An axial fan must draw 600 m³/h evenly through a condenser coil, and this piece joins the two; 1,000 a year are needed, for indoor use in warm air. Taking the centre of the coil's front mounting plane as datum, its side flanges offer M5 threads at (±188, ±110) and reach x ±197, its side plates close the space between x ±175, and its fins begin 39 mm behind the plane in a casing 288 mm high, open at top and bottom in front of the fins. The fan has a 250 mm rotor that straddles the mounting plane, weighs 2.1 kg, and stands on four feet for M5 screws at (±117, ±117), which can only be reached from the front.

Air takes the easiest way, so any gap between fan and fins is flow lost to the coil. The coil's own plates close the sides; the shroud has to close the front, top and bottom.

It is one sheet of 1 mm galvanised steel, laser cut and bent twice, with no paint needed. The face is 394 × 292 mm and covers the side flanges, where four 5.5 mm holes take the screws. Flaps at top and bottom, 348 mm wide, fit between the coil's side plates. They reach 43 mm behind the mounting plane and so overlap the fins' casing by 4 mm, with 1 mm of play above and below.

The opening is 260 mm, which leaves 5 mm round the rotor. The 39 mm of depth in front of the fins lets the air spread over the corners that the round opening doesn't face.

Four 6.4 mm holes take pressed-in M5 nuts for the fan, since nobody can hold a nut behind the sheet.

The part in CadQuery (millimetres):

```python
"""Fan shroud. The origin is the centre of the sheet's front face, 1 mm in front of the coil's mounting plane; z points forward and y up."""

import cadquery as cq

SKIN = 1
CLEAR = {3: 3.4, 4: 4.5, 5: 5.5, 6: 6.6}  # ISO 273 medium
CLINCH = {3: (4.2, 6.3, 1.5), 5: (6.4, 8.7, 2), 6: (8.7, 11, 4)}  # self-clinching nuts: shank, body, height
COIL_Y = 276
COIL_FIN = (64, 288)
COIL_X = 175
COIL_FRONT = 205
COIL_RIM = 22
SHROUD_SCREW = (COIL_X + 13, 110)
SHROUD_H = 292
FAN_HOLE = 260
FAN_SCREW = 117
SIDES = (1, -1)


def four(x, y):
    return [(a * x, b * y) for b in SIDES for a in SIDES]


def channel(width, rim, t, length):
    """A web along x whose outer face lies on the XY plane, with a flange down at each side."""
    inside = (
        cq.Workplane("XY", origin=(0, 0, -rim))
        .box(length, width - 2 * t, rim - t, centered=(True, True, False))
        .faces(">Z").edges("|X").fillet(t)
    )
    return (
        cq.Workplane("XY", origin=(0, 0, -rim))
        .box(length, width, rim, centered=(True, True, False))
        .faces(">Z").edges("|X").fillet(2 * t)
        .cut(inside)
    )


web = cq.Workplane("XY", origin=(0, 0, -SKIN)).box(
    2 * (COIL_X + COIL_RIM), SHROUD_H - 4 * SKIN, SKIN, centered=(True, True, False)
)

shroud = (
    channel(SHROUD_H, COIL_Y - COIL_FIN[0] / 2 - COIL_FRONT + 5, SKIN, 2 * COIL_X - 2)
    .union(web)
    .faces(">Z").workplane(origin=(0, 0, 0))
    .pushPoints([(0, 0)]).hole(FAN_HOLE)
    .pushPoints(four(*SHROUD_SCREW)).hole(CLEAR[5])
    .pushPoints(four(FAN_SCREW, FAN_SCREW)).hole(CLINCH[5][0])
)

result = shroud
```
